This part joins a small DC motor to its gearbox and carries the front bearing. 500 a year. Datum: the mounting face; "behind" is towards the motor.

- Gearbox: register bore 39 mm, 6 deep, then a 25 mm opening. Four quarter-inch bolts on a 49.5 mm square, with 12.7 mm washers. Room 70 mm square.
- Bearing 22 × 7 mm, from 2 ahead to 5 behind. An 8 mm shaft leaves through the front; its retaining ring, 7 mm in radius, fills the 0.8 mm before the bearing.
- A clamp ring, 38.5 mm across and 4 thick, lies behind the bearing. Three countersunk M3.5 screws at 15.8 mm radius pull it forward.
- Motor case: bore 52 mm, front end 5 behind.
- Two M3 through bolts, above and below the axis at 22.5 mm radius, tips 6 behind.
- 2 mm dowel for the case's angle: below, at 27.3 mm radius.
- Bearing load 660 N; torque 1.5 N·m.

The bearing must be true to both the gearbox register and the motor case. I turn the part from 6061-T6 bar, with the bearing bore and the rear spigot in one chucking. The pilot is on the other side, so I turn it in a second one, with the spigot held in soft jaws bored in place. Then I mill the square, drill, tap and anodise.

The plate is 63.5 mm square, which leaves 0.65 mm outside each washer. Its 7 mm corners are concentric with the bolt holes.

A 39 mm pilot, 5 high, enters the register. The 22.7 mm nose adds 3 mm to the wall ahead of the retaining ring's relief; without it only 1.2 mm would remain.

The recess for the clamp ring is cut 0.25 mm past the bearing's rear face, so the ring bears on the bearing before it meets the flange.

The spigot runs to 12 mm behind the face and gives the through bolts 6 mm of entry. Their holes are blind, with 4.3 mm left in front, so they do not break the mounting face.

The model, in CadQuery:

```python
"""Flange. The origin lies on the axis in the mounting face; z points behind, and y points down."""

from math import cos, radians, sin
import cadquery as cq

FLANGE_W, FLANGE_R = 63.5, 7
MOUNT_PITCH, MOUNT_D = 49.5, 7.3  # for 1/4 inch bolts on AN960-416 washers (12.7)
PILOT_D, NOSE_D, OPENING_D, EDGE = 39, 22.7, 9.8, 0.3
PILOT_H, NOSE_H, PLATE_T, SPIGOT_END = 5, 8, 5, 12  # from the mounting face
FACE_SCREW_R = 15.8
FACE_SINK_D = 7.1
FACE_HOLE_D = 3.7
RECESS_D = 39
RELIEF_D = 18.5
RELIEF_H = 1.8
DOWEL_D = 2
DOWEL_R = 27.3
DOWEL_TURN = 90
DOWEL_DRILL = 3.1
BOLT_D = 3
BOLT_R = 22.5
BOLT_TURNS = (90, 270)
BOLT_MOUTH_D = 4.6
M3_CORE = 2.5
M3_TAP = 6.8
M3_DRILL = 7.7
FRONT_OD = 22
FRONT_W = 7
FRONT_Y = -2
LEAD_IN = 0.5
CLAMP_GAP = 0.25  # the retainer bears on the narrowest outer ring before it meets the flange
SLIP = 0.05
CASE_ID = 52
RETAINER_Y = FRONT_Y + FRONT_W


def polar(r, angle):
    return r * cos(radians(angle)), r * sin(radians(angle))


flange = (
    cq.Workplane("XY")
    .rect(FLANGE_W, FLANGE_W)
    .extrude(PLATE_T)
    .edges("|Z")
    .fillet(FLANGE_R)
    .faces("<Z")
    .edges()
    .chamfer(EDGE)
)
for diameter, height in ((PILOT_D, PILOT_H), (NOSE_D, NOSE_H)):
    flange = flange.union(
        cq.Workplane("XY").circle(diameter / 2).extrude(-height).faces("<Z").edges().chamfer(EDGE)
    )
flange = flange.union(
    cq.Workplane("XY").circle((CASE_ID - SLIP) / 2).extrude(SPIGOT_END).faces(">Z").edges().chamfer(EDGE)
)

top = cq.Workplane("XY", origin=(0, 0, SPIGOT_END))
flange = flange.copyWorkplane(top).pushPoints([(0, 0)]).hole(OPENING_D)
for diameter, floor in ((RECESS_D, RETAINER_Y - CLAMP_GAP), (FRONT_OD, FRONT_Y), (RELIEF_D, FRONT_Y - RELIEF_H)):
    flange = flange.cut(
        cq.Workplane("XY", origin=(0, 0, floor)).circle(diameter / 2).extrude(SPIGOT_END - floor)
    )
flange = (
    flange.edges("%CIRCLE")
    .filter(lambda edge: abs(edge.radius() - FRONT_OD / 2) < 1e-6)
    .edges(">Z")
    .chamfer(LEAD_IN)
)

flange = flange.copyWorkplane(top).rarray(MOUNT_PITCH, MOUNT_PITCH, 2, 2).hole(MOUNT_D)

pilot_face = cq.Workplane(cq.Plane(origin=(0, 0, -PILOT_H), xDir=(1, 0, 0), normal=(0, 0, -1)))
flange = (
    flange.copyWorkplane(pilot_face)
    .polarArray(FACE_SCREW_R, 0, 360, 3)
    .cskHole(FACE_HOLE_D, FACE_SINK_D, 90)
)

bolts = [polar(BOLT_R, turn) for turn in BOLT_TURNS]
flange = (
    flange.copyWorkplane(top)
    .pushPoints(bolts)
    .cskHole(BOLT_D, BOLT_MOUTH_D, 90, M3_TAP)
    .pushPoints(bolts)
    .hole(M3_CORE, M3_DRILL)
)

flange = (
    flange.copyWorkplane(cq.Workplane("XY", origin=(0, 0, PLATE_T)))
    .pushPoints([polar(DOWEL_R, DOWEL_TURN)])
    .hole(DOWEL_D, DOWEL_DRILL)
)

result = flange
```
